At the back of a servo motor this piece carries the fixed shaft bearing and the encoder; 40,000 are needed a year. From its rear face, the bearing (32 mm outside, 9 wide) starts 1.5 mm forward and takes 163 N radial and 217 N rearward, and a 3 mm steel retainer with three M3 threads on a 41 mm circle must clamp it, springing 0.15 mm at 2.8 kN; the frame's end is 3.5 mm forward, 79.4 mm across, with a 73.92 mm bore, 5.3 mm deep and sealed by a 71.5 x 1.5 mm O-ring, and four M4 threads on an 83 mm circle 31 degrees off the flats. Behind, an 18 mm hub reaches in to the bearing, an encoder housing with a 27.2 mm opening needs three M2.5 screws and two 2.5 mm dowels on a 51 mm circle, and a cover has M3 screws mirrored to the M4 ones, two with 5.2 mm collars 1 mm high; an earth screw's head, 30 mm out on the horizontal, reaches to 5.3 mm.

The bearing seat and the frame spigot decide how true the rotor runs, so both are turned on an A380 die casting that gives the bosses and ribs for free.

The seat is 32.01 mm in a hub with a wall of about 3 mm, but 1.5 mm where the three retainer screw heads sink beside the seat. The hub stops 0.15 mm short of the bearing's face: the retainer springs by that much and then lands on its bosses, so the clamp force doesn't depend on screw torque. Clamp and shaft thrust together, 3.0 kN, shear the 1.5 mm floor round the 32 mm seat at about 20 MPa.

The plate is 3.5 mm thick, with six ribs 3 mm high that leave the horizontal free for the earth screw. A 27 mm register, 1.5 mm high, centres the encoder housing. Bosses give the M2.5 threads 8 mm of length and the dowels 6 mm, with the dowel holes 0.02 mm tight. Retainer screw heads sink 3.5 mm from behind, and two 5.4 mm recesses take the cover's collars.

The part in build123d (millimetres):

```python
"""Rear bracket."""

from math import cos, hypot, radians, sin, tan
from build123d import *

LEAD_IN = 0.5
CAST_DRAFT = 1
CORE_DRAFT = 3
ROOT_R = 0.6
CLEAR = {2.5: 2.9, 3: 3.4, 4: 4.5}
RIB_T = 2.5
BODY, LEDGE, LOBE_R, GROOVE_R = 79.4, 25.5, 4.2, 6.3
TIE_PCD, TIE_ANGLE = 83, 31
TIE_M = 4
COVER_M = 3
STATOR_D, SHRINK_FIT = 74, 0.08  # the stator is shrunk into the frame, so these two give the frame's bore
FRAME_BORE = STATOR_D - SHRINK_FIT
SPIGOT_D, SPIGOT_H, SPIGOT_BORE = FRAME_BORE, 5, 66.5  # js6 in an H7 seat, which centres the bearings on the stator
GLAND_D, GLAND_W, GLAND_AT = 71.6, 2, 2.5
REAR_BEARING = (15, 32, 9, 20.4)
SEAT_FIT = 0.01
BRACKET_T = 3.5
BRACKET_FLOOR, BRACKET_HUB_D, BRACKET_BORE, BRACKET_RIB_H = 1.5, 38, 23, 6.5
RING_PROUD = 0.15  # the tempered retainer springs this far over the outer ring (2.8 kN, half its yield) and lands on the bosses
BRACKET_HUB_H = BRACKET_FLOOR + REAR_BEARING[2] - RING_PROUD
REGISTER_D, REGISTER_H = 27, 1.5
RETAINER_PCD = 41
RETAINER_ANGLE = 90
RETAINER_M = 3
RETAINER_CBORE_D, RETAINER_CBORE, RETAINER_BOSS_D = 6, 3.5, 8
HOLDER_PCD = 51
HOLDER_ANGLE = 30
HOLDER_M = 2.5
HOLDER_BOSS_H = 8
DOWEL_D = 2.5
DOWEL_FIT = 0.02
DOWEL_ANGLE = 120
DOWEL_BOSS_H = 6
BOSS_D = 6.5
PILOT_COLLAR_D, PILOT_COLLAR_H, PILOT_COLLAR_PLAY = 5.2, 1, 0.2  # on two feet, to locate the cover
UP = (Align.CENTER, Align.CENTER, Align.MIN)


def polar(r, angle):
    return r * cos(radians(angle)), r * sin(radians(angle))


def around(d, count, start):
    return [polar(d / 2, start + k * 360 / count) for k in range(count)]


def turned(points, angle):
    """The points (x, y, ...) turned about the origin."""
    c, s = cos(radians(angle)), sin(radians(angle))
    return [(x * c - y * s, x * s + y * c, *rest) for x, y, *rest in points]


def fourfold(octant):
    """A whole outline from the corners between 0 and 45 degrees."""
    quarter = octant + [(y, x, r) for x, y, r in reversed(octant) if x != y]
    return [p for k in range(4) for p in turned(quarter, 90 * k)]


def rounded(corners, plane=Plane.XY):
    """A sketch from corners (x, y, radius)."""
    with BuildSketch(plane) as sketch:
        Polygon(*[(x, y) for x, y, r in corners], align=None)
        for radius in sorted({r for x, y, r in corners if r}):
            fillet([sketch.vertices().sort_by_distance((x, y, 0))[0] for x, y, r in corners if r == radius], radius)
    return sketch.sketch


def half_section(points):
    """A sketch to revolve about Z, from points (diameter, z)."""
    with BuildSketch(Plane.XZ) as sketch:
        Polygon(*[(d / 2, z) for d, z in points], align=None)
    return sketch.sketch


def body_corners(width):
    """Eight lobes, and four grooves that clear the mounting screws."""
    grow = (width - BODY) / 2
    return fourfold([(width / 2, LEDGE + grow, LOBE_R + grow), (LEDGE + grow, LEDGE + grow, GROOVE_R - grow)])


TIE_HOLES = around(TIE_PCD, 4, -TIE_ANGLE)
COVER_HOLES = around(TIE_PCD, 4, TIE_ANGLE)
RETAINER_HOLES = around(RETAINER_PCD, 3, RETAINER_ANGLE)
HOLDER_HOLES = around(HOLDER_PCD, 3, HOLDER_ANGLE)
DOWEL_HOLES = around(HOLDER_PCD, 2, DOWEL_ANGLE)
COLLAR_HOLES = COVER_HOLES[:2]


def spigot_section(face, way):
    """A spigot with its O-ring gland, standing on the station face."""
    near, far = GLAND_AT - GLAND_W / 2, GLAND_AT + GLAND_W / 2
    points = [(SPIGOT_BORE, 0), (SPIGOT_D, 0), (SPIGOT_D, near), (GLAND_D, near), (GLAND_D, far), (SPIGOT_D, far),
              (SPIGOT_D, SPIGOT_H - LEAD_IN), (SPIGOT_D - 2 * LEAD_IN, SPIGOT_H), (SPIGOT_BORE + 2 * SPIGOT_H * tan(radians(CORE_DRAFT)), SPIGOT_H)]
    return half_section([(d, face + way * z) for d, z in points])


def bracket_bore():
    """Bearing seat and the hub's passage, from the motor's side rearwards."""
    seat = REAR_BEARING[1] + SEAT_FIT
    return [(seat + 2 * LEAD_IN, BRACKET_HUB_H), (seat, BRACKET_HUB_H - LEAD_IN), (seat, BRACKET_FLOOR), (BRACKET_BORE, BRACKET_FLOOR), (BRACKET_BORE, -REGISTER_H)]


def bracket_casting():
    inside = Plane.XY.offset(BRACKET_T)
    with BuildPart() as bracket:
        extrude(rounded(body_corners(BODY), inside), amount=BRACKET_T, dir=(0, 0, -1), taper=CAST_DRAFT + 1)
        revolve(spigot_section(BRACKET_T, 1), Axis.Z)
        # register for the encoder, bearing hub, bosses and ribs
        revolve(half_section([(0, 0), (REGISTER_D, 0), (REGISTER_D, 0.3 - REGISTER_H), (REGISTER_D - 0.6, -REGISTER_H), (0, -REGISTER_H)]), Axis.Z)
        with BuildSketch(inside):
            Circle(BRACKET_HUB_D / 2 + 0.4)
            with Locations(*RETAINER_HOLES):
                Circle(RETAINER_BOSS_D / 2 + 0.4)
            fillet([v for v in vertices() if abs(hypot(v.X, v.Y) - BRACKET_HUB_D / 2 - 0.4) < 0.01 and abs(v.Y) > 0.01], 1.5)
        extrude(amount=BRACKET_HUB_H - BRACKET_T, taper=CORE_DRAFT)
        for places, height in ((HOLDER_HOLES, HOLDER_BOSS_H), (DOWEL_HOLES, DOWEL_BOSS_H)):
            with BuildSketch(inside):
                with Locations(*places):
                    Circle(BOSS_D / 2)
            extrude(amount=height - BRACKET_T, taper=CORE_DRAFT)
        fillet([e for e in bracket.edges() if abs((e @ 0.3).Z - BRACKET_T) < 0.01 and hypot((e @ 0.3).X, (e @ 0.3).Y) < SPIGOT_BORE / 2 + 0.1], ROOT_R)
        with BuildSketch(inside):
            with PolarLocations((BRACKET_HUB_D + SPIGOT_BORE) / 4, 6, HOLDER_ANGLE):
                Rectangle((SPIGOT_BORE - BRACKET_HUB_D) / 2 + 2, RIB_T)
        extrude(amount=BRACKET_RIB_H - BRACKET_T, taper=CORE_DRAFT)
    return bracket.part


with BuildPart() as bracket:
    add(bracket_casting())
    revolve(half_section([(0, BRACKET_HUB_H), *bracket_bore(), (0, -REGISTER_H)]), Axis.Z, mode=Mode.SUBTRACT)
    for places, d in ((TIE_HOLES, CLEAR[TIE_M]), (COVER_HOLES, CLEAR[COVER_M]), (RETAINER_HOLES, CLEAR[RETAINER_M]), (HOLDER_HOLES, HOLDER_M), (DOWEL_HOLES, DOWEL_D - DOWEL_FIT)):
        with Locations(*places):
            Cylinder(d / 2, BRACKET_HUB_H, align=UP, mode=Mode.SUBTRACT)
    with Locations(*RETAINER_HOLES):
        Cylinder(RETAINER_CBORE_D / 2, RETAINER_CBORE, align=UP, mode=Mode.SUBTRACT)
    with Locations(*COLLAR_HOLES):
        Cylinder((PILOT_COLLAR_D + PILOT_COLLAR_PLAY) / 2, PILOT_COLLAR_H + PILOT_COLLAR_PLAY, align=UP, mode=Mode.SUBTRACT)

result = bracket.part
```
